On a telescopic tripod leg, an M6 knob with a flat stud tip 6 mm across locks the inner tube by pressing on a printed nylon shoe with up to 1,250 N. This part goes between the two: it drops into a round pocket in the shoe, 8.5 mm in diameter, and the leg's wall has an 8.5 mm hole in line with it, whose inner edge lies 2.3 mm and outer edge 3.5 mm from the pocket's floor. The stud is turned against it at every setting, in dust and rain, and 300 a year are needed.

The stud's tip alone would press on the nylon with 1250 / 28.3 = 44 MPa and turn under that load, so it would dig in. A disc of 8 mm, with a 7 mm face after its chamfer, brings that down to 1250 / 38.5 = 32 MPa, which printed nylon can bear.

Brass suits the rubbing side: the steel stud turns on it without seizing, and it doesn't rust. The pad is simply parted from 8 mm rod and tumbled.

It is 3 mm thick. That brings its back into the hole in the leg's wall, where the stud meets it, yet leaves it 0.5 mm below the leg's outer face. With 0.25 mm a side in pocket and hole it follows the shoe freely. The 0.5 mm chamfer leads it into the pocket.

CAD program (build123d, mm):

```python
"""Clamp pad. Its back, where the stud presses, is at z = 0; the chamfered face at z = 3 lies on the pocket's floor."""

from functools import cache
from build123d import *

LEAD = 0.5  # chamfer that leads the pad into its pocket
PAD_D = 8
PAD_L = 3


def turned(points, mode=Mode.ADD):
    """An outline of (diameter, z) points, revolved about z."""
    with BuildSketch(Plane.XZ) as outline:
        Polygon(*[(d / 2, z) for d, z in points], align=None)
    revolve(outline.sketch, Axis.Z, mode=mode)


@cache
def make_clamp_pad():
    with BuildPart() as pad:
        turned([(0, 0), (PAD_D, 0), (PAD_D, PAD_L - LEAD), (PAD_D - 1, PAD_L), (0, PAD_L)])
    return pad.part


result = make_clamp_pad()
```
